Design the body of a side brush that sweeps dirt toward a floor robot's inlet. It turns about an upright axis at 125 rpm, among hair and grit.

Heights run downward from the lower end of the shaft's bush:
- Shaft: hexagon, 5 mm across flats, from 0.35 to 4.6 mm, its end tapped M3. Above the hexagon it is round, 5.97 mm across. Peak torque is 0.15 N m.
- The hub takes upward thrust on the bush, with 0.15 mm of play upward from the heights given here. Downward, the shaft's head has 0.1 mm.
- A felt seal, 14.5 mm outside, 8.2 mm bore and 1 mm thick, lies between 0 and 1 mm.
- The bush's housing is 15 mm across. The robot's underside is 6 mm above the datum.
- Sixteen nylon tufts, equally spaced, lie between 2.4 and 4.6 mm. Each root is 2 mm wide and starts at radius 8.8 mm. Its fused head, 4 mm wide, lies between radii 11 and 13.1 mm.
- A nylon cap, 30 mm across, closes the underside at 4.6 mm. An M3 screw clamps it to the shaft's end. Its welding ring, 17.2 mm outside as welded, 14.6 mm inside and 1.5 mm high, rises into the hub.
- Hair must not reach the seal easily.
- Yearly need: 100,000.

Tufts and cap are nylon, so the hub is moulded in PA6 and all three can be welded together.

Each tuft leaves through a notch 3 mm wide in the rim. Its 4 mm head cannot follow, so a tangled tuft is held by shape as well as by the weld. An inner comb with 2 mm slots keeps the roots pointing outward until the cap is on. All notches open downward, so the mould needs no slides.

A hexagonal socket, 5.1 mm across flats, takes the torque and has a cone at its mouth to find the shaft. Around it a collar of 8.6 mm fills the felt's 8.2 mm bore and ends 0.15 mm short of the bush. That closes the seal and sets the upward play; with the 0.1 mm at the shaft's head, the end play is 0.25 mm in all.

The shaft's round part, 5.97 mm across, reaches 0.2 mm into the mouth. A cone that started at the collar's end would have narrowed to 5.72 mm there, and the hub would jam 0.1 mm too low. So the mouth begins with a bore 6.2 mm across and 0.3 mm deep, and the cone starts at its bottom.

Above the web a thin wall rises around the bush housing to 2 mm below the robot's underside. Hair has to pass that gap before it can reach the felt.

CAD program (build123d, mm):

```python
"""Brush hub. z runs upward from the floor; the brief's datum, the lower end of the bush, is at z = 19."""

from build123d import *

WALL = 2
RIM_Z = 25
HUB_R = 15
HUB_Z = 14.4
NOTCH_W = 3
NOTCH_H = 2.2
TUFTS = 16
TUFT_ROOT = 2
COMB_R = (8.6, 10.6)
PLATE_Z = RIM_Z + WALL
BRUSH_NOSE = 8
FELT_T = 1
HEX_AF = 5
HEX_L = 3.6
THRUST_D, END_PLAY = 8.6, 0.15  # a hub's collar, which runs against the end of the bush


def discs(points, d, plane=Plane.XY):
    with BuildSketch(plane) as sketch:
        with Locations(*[p[:2] for p in points]):
            Circle(d / 2)
    return sketch.sketch


def disc(d, x=0, y=0):
    return discs([(x, y)], d)


def hexagon(across_flats):
    with BuildSketch() as sketch:
        RegularPolygon(across_flats / 2, 6, major_radius=False)
    return sketch.sketch


def level(edges, *heights):
    """Those of the edges that lie level at one of these heights."""
    return edges.filter_by(lambda edge: any(all(abs((edge @ t).Z - z) < 0.001 for t in (0, 0.3, 0.7)) for z in heights))


def prism(sketch, z0, z1, draft=0, mode=Mode.ADD, end=0):
    """Extrudes a sketch on XY from z0 to z1, up or down, narrowing on the way by the draft; end is the radius of the edges at z1."""
    with BuildPart() as solid:
        extrude(sketch, abs(z1 - z0), taper=draft)
        if end:
            fillet(level(solid.edges(), abs(z1 - z0)), end)
    return add(Pos(0, 0, z0) * (solid.part if z1 > z0 else solid.part.mirror(Plane.XY)), mode=mode)


def cut(sketch, z0, z1, draft=0, end=0):
    return prism(sketch, z0, z1, draft, Mode.SUBTRACT, end)


def turned(profile, mode=Mode.ADD, at=((0, 0),)):
    """Revolves a profile of (radius, z) points about upright axes."""
    with BuildPart() as solid:
        with BuildSketch(Plane.XZ):
            Polygon(*profile, align=None)
        revolve(axis=Axis.Z)
    return add([Pos(*p[:2]) * solid.part for p in at], mode=mode)


def drive_socket(seat):
    """The collar that passes through the felt, and the hexagon for the shaft, with its lead-in."""
    mouth = seat + FELT_T - END_PLAY
    prism(disc(THRUST_D), seat, mouth)
    cut(hexagon(HEX_AF + 0.1), mouth, seat - HEX_L)
    turned([(0, mouth), (3.1, mouth), (3.1, mouth - 0.3), (2.5, mouth - 0.8), (0, mouth - 0.8)], Mode.SUBTRACT)  # a bore clears the shaft's round part, ahead of the cone


web, seat = HUB_Z + NOTCH_H, PLATE_Z - BRUSH_NOSE - FELT_T
with BuildPart() as hub:
    turned([(0, HUB_Z), (4.8, HUB_Z), (4.8, web), (COMB_R[0], web), (COMB_R[0], HUB_Z), (COMB_R[1], HUB_Z), (COMB_R[1], web), (HUB_R - 1.8, web), (HUB_R - 1.8, HUB_Z),
            (HUB_R, HUB_Z), (HUB_R, web), (HUB_R - 0.1, 23), (HUB_R - 1.5, 23), (HUB_R - 1.6, seat), (0, seat)])
    with BuildSketch(Plane.XY.offset(HUB_Z)):
        with PolarLocations(HUB_R - 1, TUFTS):
            Rectangle(4, NOTCH_W)
        with PolarLocations(sum(COMB_R) / 2, TUFTS):  # the comb holds each root until the cap is welded on
            Rectangle(3, TUFT_ROOT)
    extrude(amount=NOTCH_H, mode=Mode.SUBTRACT)
    drive_socket(seat)

result = hub.part
```
